Each end of a small circuit card needs a firm contact face for a sprung plunger to press on. Two per device, 40,000 a year.

The card is 0.8 mm thick and has a notch in its end, 3.1 mm wide and 1.1 mm deep; relieved corners leave the middle 1.7 mm of its floor flat. Take the notch's floor as datum, outward positive, with the card's mid-plane as the axis. The signal track ends at the notch on the card's upper side, and your part must be joined to it.

The plunger's tip is 1.6 mm in diameter and meets your part at +1.0, on the axis, with 1.9 N. That push must not load the joint with the track. The tip may sit a little off centre. An insulator's face stands at +1.2. Below the card, a grounded spring slides past 1.75 mm from the axis during assembly, and it must not touch. Current is 0.2 A.

To keep the push out of the solder, the cap has to rest on the card itself. I give it a fork that straddles the card, and the fork's floor stands on the notch's floor. At 1.9 N over about 1.4 mm² the laminate sees only 1.4 MPa.

The slot is 0.9 mm wide for the 0.8 mm card and 1.8 mm deep. Only the upper tine is soldered, to the track.

The outside is 3.0 mm in diameter. That centres the cap in the 3.1 mm notch, gives the 1.6 mm tip room to wander, and stays 0.25 mm clear of the passing spring. A solid web 1.0 mm thick brings the contact face to +1.0, short of the insulator.

It is brass, slit while still on its rod and then turned and parted, so that nobody has to hold a 2.8 mm piece for sawing. The gold is only a flash, 0.3 µm, because thick gold embrittles solder.

The model, in OpenSCAD:

```openscad
// Contact cap.

$fn = 96;

SMALL_EDGE = 0.1;
CAP_D = 3.0;
CAP_WEB = 1.0;
FORK_L = 1.8;
FORK_W = 0.9;  // the fork's floor takes the spring's push to the card
CAP = [[CAP_D - 2 * SMALL_EDGE, -FORK_L], [CAP_D, SMALL_EDGE - FORK_L], [CAP_D, CAP_WEB]];

eps = 0.01;

// The area between a profile and the axis.
module half_section(profile) {
    polygon([
        [0, profile[0][1]],
        for (p = profile) [p[0] / 2, p[1]],
        [0, profile[len(profile) - 1][1]]
    ]);
}

module cap() {
    rotate_extrude() half_section(CAP);
}

module fork() {
    translate([-FORK_W / 2, -CAP_D, -FORK_L - eps])
        cube([FORK_W, 2 * CAP_D, FORK_L + eps]);
}

difference() {
    cap();
    fork();
}
```
